- Drives two narrow V-belts (SPZ section) from a 1.5 kW motor at 925 rpm; 15.5 N m.
- Mates with the motor's shaft: 24 mm diameter, 50 long, with an 8 x 7 key that lies 5 to 45 mm from the shoulder.
- The driven pulley has a 200 mm datum diameter. Its grooves lie 18 and 30 mm from the motor shaft's shoulder. The driven shaft must run at about 310 rpm.
- A cover plate stands 41 mm from the shoulder, and a hood leaves a radius of 39 mm round the shaft at the end of its tensioning travel.
- It must not creep along the shaft.
- Dry, inside a guard, with occasional wash water. 300 a year.

For 310 rpm the datum diameter is 200 x 310 / 925 = 67 mm, just above the usual 63 mm minimum for SPZ belts. The outside is then 71 mm, which leaves 3.5 mm to the hood at the end of the travel.

Two 34° grooves, 12 mm apart, sit in a 28 mm rim. A 44 mm hub of 10 mm length spaces them from the motor's shoulder and brings them in line with the driven pulley. The rim ends 38 mm out, 3 mm short of the cover.

It is turned from cast iron, which suits belt grooves, and blackened. Grooves and bore are cut in one chucking so that they run true, then the keyway is broached. The torque puts 15.5 / 0.012 = 1.3 kN on the key, about 15 MPa on its flank. An M5 set screw through the hub, opposite the keyway, stops it creeping. About 9 mm of iron remains between keyway and groove floor.

CAD program (OpenSCAD, mm):

```openscad
// Small pulley.

$fn = 96;
eps = 0.01;

SEAT_D = 24;
KEYWAY_W = 8.1;                                 // D10 in the hubs
KEYWAY_TO = 15.3;
SMALL_D = 67;
PULLEY_Z = -148;
PULLEY_W = 28;
GROOVE_PITCH = 12;
GROOVE_W = 8.5;
GROOVE_ABOVE = 2;
GROOVE_DEPTH = 11;
SMALL_VEE = 34;
GROOVES = [for (side = [-1, 1]) PULLEY_Z - (PULLEY_W + side * GROOVE_PITCH) / 2];
PULLEY_HUB_D = 44;
SMALL_HUB_L = 10;
MOTOR_Z = PULLEY_Z - PULLEY_W - SMALL_HUB_L;    // the shaft's shoulder

// The four [radius, z] corners of a groove or belt, from the top down and up again.
function vee(datum_d, angle, z, depth = GROOVE_DEPTH) =
    let (
        top = GROOVE_ABOVE,
        bottom = GROOVE_ABOVE - depth,
        top_w = GROOVE_W / 2 + top * tan(angle / 2),
        bottom_w = GROOVE_W / 2 + bottom * tan(angle / 2)
    )
    [
        [datum_d / 2 + top, z + top_w],
        [datum_d / 2 + bottom, z + bottom_w],
        [datum_d / 2 + bottom, z - bottom_w],
        [datum_d / 2 + top, z - top_w],
    ];

rim_r = SMALL_D / 2 + GROOVE_ABOVE;
outline = [
    [0, PULLEY_Z],
    [rim_r, PULLEY_Z],
    for (z = GROOVES) each vee(SMALL_D, SMALL_VEE, z),
    [rim_r, PULLEY_Z - PULLEY_W],
    [PULLEY_HUB_D / 2, PULLEY_Z - PULLEY_W],
    [PULLEY_HUB_D / 2, MOTOR_Z],
    [0, MOTOR_Z],
];

module body() {
    rotate_extrude() polygon(outline);
}

// M5
module screw() {
    translate([0, 0, MOTOR_Z + SMALL_HUB_L / 2])
        rotate([0, -90, 0])
            cylinder(d = 5, h = PULLEY_HUB_D);
}

module seat() {
    translate([0, 0, MOTOR_Z - eps])
        linear_extrude(PULLEY_Z - MOTOR_Z + 2 * eps) {
            circle(d = SEAT_D);
            keyway();
        }
}

module keyway() {
    translate([0, -KEYWAY_W / 2]) square([KEYWAY_TO, KEYWAY_W]);
}

difference() {
    body();
    screw();
    seat();
}
```
